- Housing of a small three-jaw air gripper; 400 a year. Datum: mounting face (z = 0), axis, one mounting screw at 0°.
- Wrist: three screws at 120° on a 44.4 mm circle, M5 from below or M4 from above; 1/8 inch dowels on it at 30° and 210°.
- Cap: 32.1 mm spigot, O-ring 32 × 1.5, spiral ring WH-143.
- Piston for a 31.75 mm bore, working from z 4.9 to 19.5. Its 7.94 mm rod carries a 22.94 mm wedge head, z 23.05 to 33.9.
- Jaws, 13.94 × 11.36 mm, slide radially at 60°, 180° and 300° under a flat cover at z 34.1.
- Cover: six M4, 18.5 mm out, 9.7 mm either side of each jaw line.
- Three 2.95 mm posts with M2 screws, 15.25 mm out at 0°, 120°, 240°.
- Air to 6.9 bar: side M5 fittings at 90°, or through the wrist.
- Worst load: 445 N on one jaw, 50.8 mm above it. Flags pass 26 mm from the axis.
- Switches: room for two round 4 mm ones, either side of the mounting screw at 0°, to sense the piston's magnet.

Cylinder, wedge guide and jaw slots must share one axis, so they sit in one piece of 7075-T6, 50.8 mm across. It is turned, then milled. Cylinder and rod bore are cut in one chucking.

A 3.2 mm wall parts the air from the wedge and holds the rod seal. Above it, slots and a 23 mm chamber share one floor, which carries each jaw inward as far as its hook. The slots are 14 × 11.4 mm. Hard anodising gives them a wearing surface and closes the width by 0.025 mm.

The lower air orifice enters a 32.7 mm mouth, wider than the piston's seal, so fitting the piston doesn't cut the seal. A 20° lead-in follows.

Pockets 7.8 mm wide admit M4 heads from above, and the M5 cores run on into them. The cover threads stand 0.7 mm from the slots, so the slots are sized after tapping. Passages from the base meet both side ports.

The part in CadQuery (millimetres):

```python
"""Body."""

from math import cos, radians, sin, tan
import cadquery as cq

THREADS = {2: (0.4, 1.6), 3: (0.5, 2.5), 4: (0.7, 3.3), 5: (0.8, 4.2)}
DRILL_POINT = 140
EDGE, FINE_EDGE = 0.3, 0.15  # lead-ins and broken edges
SEAL_LEAD = 20  # slope, from the axis, of the lead-in to the cylinder
JAW_ANGLES = (180, 300, 60)
POCKET_ANGLES = (0, 120, 240)
BODY_D, BODY_H = 50.8, 34.1
BORE_D = 31.75  # H7, polished to Ra 0.3 after anodising
BORE_START, BORE_TOP = 8.15, 19.5  # end of the lead-in, and underside of the cross wall
MOUTH_D = 32.7  # wider than the piston's seal, which passes the lower orifice without touching it
RUNOUT_D, RUNOUT_W = 34, 1.3  # under the cross wall; the upper orifice opens into it, clear of seal and guide band
RECESS_D, RECESS_H = 36.5, 3.3
RING_GROOVE_Z = 1.1  # full pressure on the cap shears this lip with 5 MPa
RING_GROOVE_D, RING_GROOVE_W = 37.82, 1.22  # 1.489 x 0.048 inch: the groove of a medium-duty spiral ring WH-143, for a 1 7/16 inch bore
CAP_SEAT_D, CAP_SEAT_TOP = 34.4, 5.1  # for an O-ring 32 x 1.5
ROD_BORE = 8.2  # clears the rod, so that the walls of the seal's groove bear no side load
ROD_GROOVE_D, ROD_GROOVE_Z, ROD_GROOVE_W = 10.4, 20.1, 1.9  # for an O-ring 8 x 1.5
CHAMBER_D = 23  # H7; its three lands between the slots guide the wedge's head
SLOT_W, SLOT_H = 14, 11.4  # H7 in width
FLOOR = BODY_H - SLOT_H  # one plane under slots and chamber, which carries each jaw up to the foot of its hook
POCKET_W, POCKET_H = 7.8, 11.4
MOUNT_R, MOUNT_THREAD = 22.2, 12  # three M5 x 0.8; their cores run on into the pockets and pass M4 screws from above
MOUNT_MOUTH, MOUNT_EXIT = 5.5, 4.8
LOCATOR_ANGLES, LOCATOR_D, LOCATOR_DEPTH = (30, 210), 3.175, 5  # for 1/8 inch dowels
SWITCH_X, SWITCH_Y, SWITCH_D, SWITCH_MOUTH = 21.5, 6.4, 4.2, 3.2  # C-slots for round 4 mm cylinder switches
PORTS = ((1.6, 6.2), (-1.6, 17.6))  # x and z of the M5 x 0.8 air ports: the lower opens the jaws, the upper closes them
PORT_FACE, SPOT_D, SPOT_R, PORT_MOUTH = 24.6, 9.5, 0.5, 5.2
PORT_THREAD, PORT_DEPTH = 5.4, 6.6  # a bottoming tap leaves 4.2 of full thread, for fittings with a stud of 4; the floor is flat
ORIFICE_D, ORIFICE_Z, ORIFICE_END = 1.5, (6.3, 18.85), (16, 16.75)  # each one's height, and the y to which it is drilled
PLUG_X, PLUG_Y = 3.4, 21.2  # M3 base ports, each drilled up to its side port and shut by a set screw in thread sealant
PLUG_THREAD = 4
PLUG_MOUTH = 3.6
PASSAGE_SHORT = 1.2  # each passage ends this far under its port's axis, to spare the thread
COVER_SCREW_X, COVER_SCREW_Y, COVER_THREAD = 18.5, 9.7, 8  # the threads stand 0.7 from the slots, which are sized after tapping
POST_R = 15.25
POST_THREAD = 5.8
POST_HOLE_LEAD = 0.25  # at the mouths of the posts' seats
POST_SEAT_D, POST_SEAT_DEPTH = 3, 2  # each post is piloted in the body


def polar(angle, x, y=0):
    """The point x out and y to the left on the ray at that angle."""
    c, s = cos(radians(angle)), sin(radians(angle))
    return x * c - y * s, x * s + y * c


MOUNTS = [polar(a, MOUNT_R) for a in POCKET_ANGLES]
POSTS = [polar(a, POST_R) for a in POCKET_ANGLES]
LOCATORS = [polar(a, MOUNT_R) for a in LOCATOR_ANGLES]
COVER_SCREWS = [polar(a, COVER_SCREW_X, s * COVER_SCREW_Y) for a in JAW_ANGLES for s in (1, -1)]
PLUGS = [(PLUG_X, PLUG_Y), (-PLUG_X, PLUG_Y)]


def point_length(d):
    return d / 2 / tan(radians(DRILL_POINT / 2))


def core_depth(size, thread):
    """The tap drill runs 1.5 pitches, and a little, past the thread."""
    return thread + 1.5 * THREADS[size][0] + 0.1


def lead_length(radial):
    return radial / tan(radians(SEAL_LEAD))


def pilot(d, depth):
    """Diameter and depth of the drill before a reamer."""
    return round((d - 0.15) * 20) / 20, depth + 0.6


def turned(profile):
    """A solid of revolution about Z from (radius, z) corners."""
    return cq.Workplane("XZ").polyline(profile).close().revolve(360, (0, 0, 0), (0, 1, 0))


def blind_hole(d, depth, drill, drill_depth, mouth):
    """A hole down from z = 0: chamfered mouth, finished diameter, then the drill and its point."""
    lead = [(mouth / 2, 0), (d / 2, (d - mouth) / 2)] if mouth > d else [(d / 2, 0)]
    step = [(d / 2, -depth), (drill / 2, -depth)] if drill < d else []
    return turned([(0, 0), *lead, *step, (drill / 2, -drill_depth), (0, -drill_depth - point_length(drill))])


def tapped_hole(size, thread, mouth=0, drilled=None):
    return blind_hole(size, thread, THREADS[size][1], drilled or core_depth(size, thread), mouth)


def reamed_hole(d, depth, mouth):
    return blind_hole(d, depth, *pilot(d, depth), mouth)


def body_bore():
    """Recess, seat of the cap's seal, mouth and cylinder as (radius, z), from the base."""
    recess, seat, mouth, bore = RECESS_D / 2, CAP_SEAT_D / 2, MOUTH_D / 2, BORE_D / 2
    return [(recess + FINE_EDGE, 0), (recess, FINE_EDGE), (recess, RECESS_H), (seat + FINE_EDGE, RECESS_H), (seat, RECESS_H + FINE_EDGE),
            (seat, CAP_SEAT_TOP), (mouth, CAP_SEAT_TOP), (mouth, BORE_START - lead_length(mouth - bore)), (bore, BORE_START), (bore, BORE_TOP)]


outside, rod, chamber = BODY_D / 2, ROD_BORE / 2, CHAMBER_D / 2
body = turned([*body_bore(), (rod, BORE_TOP), (rod, FLOOR - FINE_EDGE), (rod + FINE_EDGE, FLOOR), (chamber, FLOOR),
               (chamber, BODY_H - EDGE), (chamber + EDGE, BODY_H), (outside, BODY_H), (outside, EDGE), (outside - EDGE, 0)])

# Grooves for the retaining ring and the rod seal, and the cylinder's run-out
for d, z, w in ((RING_GROOVE_D, RING_GROOVE_Z, RING_GROOVE_W), (ROD_GROOVE_D, ROD_GROOVE_Z, ROD_GROOVE_W), (RUNOUT_D, BORE_TOP - RUNOUT_W, RUNOUT_W)):
    body = body.cut(cq.Workplane("XY", origin=(0, 0, z)).circle(d / 2).extrude(w))

# Jaw slots
slot = cq.Workplane("XY", origin=(0, 0, FLOOR)).box(BODY_D, SLOT_W, SLOT_H, centered=(False, True, False))
for angle in JAW_ANGLES:
    body = body.cut(slot.rotate((0, 0, 0), (0, 0, 1), angle))

# Pockets for the heads of mounting screws
pocket = (
    cq.Workplane("XY", origin=(0, 0, BODY_H - POCKET_H))
    .moveTo(MOUNT_R + POCKET_W, 0)
    .slot2D(3 * POCKET_W, POCKET_W)
    .extrude(POCKET_H)
)
for angle in POCKET_ANGLES:
    body = body.cut(pocket.rotate((0, 0, 0), (0, 0, 1), angle))

# Switch grooves
body = body.cut(
    cq.Workplane("XY")
    .pushPoints([(SWITCH_X, SWITCH_Y), (SWITCH_X, -SWITCH_Y)])
    .circle(SWITCH_D / 2)
    .extrude(BODY_H)
    .pushPoints([(SWITCH_X + SWITCH_D, SWITCH_Y), (SWITCH_X + SWITCH_D, -SWITCH_Y)])
    .rect(2 * SWITCH_D, SWITCH_MOUTH)
    .extrude(BODY_H)
)

# Threads for the screws of cover and posts, and the posts' seats
for places, hole in ((COVER_SCREWS, tapped_hole(4, COVER_THREAD, 4 + EDGE)), (POSTS, tapped_hole(2, POST_THREAD))):
    for x, y in places:
        body = body.cut(hole.translate((x, y, BODY_H)))
body = (
    body.copyWorkplane(cq.Workplane("XY", origin=(0, 0, BODY_H)))
    .pushPoints(POSTS)
    .cskHole(POST_SEAT_D, POST_SEAT_D + 2 * POST_HOLE_LEAD, 90, POST_SEAT_DEPTH)
)

# Mounting face
base_holes = [(MOUNTS, tapped_hole(5, MOUNT_THREAD, MOUNT_MOUTH, BODY_H - POCKET_H + 1)),
              (LOCATORS, reamed_hole(LOCATOR_D, LOCATOR_DEPTH, LOCATOR_D + EDGE)),
              *[([plug], tapped_hole(3, PLUG_THREAD, PLUG_MOUTH, z - PASSAGE_SHORT)) for plug, (_, z) in zip(PLUGS, PORTS)]]
for places, hole in base_holes:
    upward = hole.rotate((0, 0, 0), (1, 0, 0), 180)
    for x, y in places:
        body = body.cut(upward.translate((x, y, 0)))
mount_exit = turned([(0, 0), (MOUNT_EXIT / 2, 0), (MOUNT_EXIT / 2 - 1, -1), (0, -1)])
for x, y in MOUNTS:
    body = body.cut(mount_exit.translate((x, y, BODY_H - POCKET_H)))

# Air ports: spot face, thread, orifice into the cylinder
port_plane = cq.Workplane("ZX", origin=(0, PORT_FACE, 0))
port_points = [(z, x) for x, z in PORTS]
for point in port_points:
    spot = (
        cq.Workplane("ZX", origin=(0, PORT_FACE, 0))
        .pushPoints([point])
        .circle(SPOT_D / 2)
        .extrude(2)
        .faces("<Y")
        .edges()
        .fillet(SPOT_R)
    )
    body = body.cut(spot)
body = (
    body.copyWorkplane(port_plane)
    .pushPoints(port_points)
    .cskHole(5, PORT_MOUTH, 90, PORT_THREAD)
    .pushPoints(port_points)
    .hole(THREADS[5][1], PORT_DEPTH)
)
for (x, _), z, end in zip(PORTS, ORIFICE_Z, ORIFICE_END):
    orifice = blind_hole(ORIFICE_D, PORT_FACE - end, ORIFICE_D, PORT_FACE - end, 0)
    body = body.cut(orifice.rotate((0, 0, 0), (1, 0, 0), -90).translate((x, PORT_FACE, z)))

result = body
```
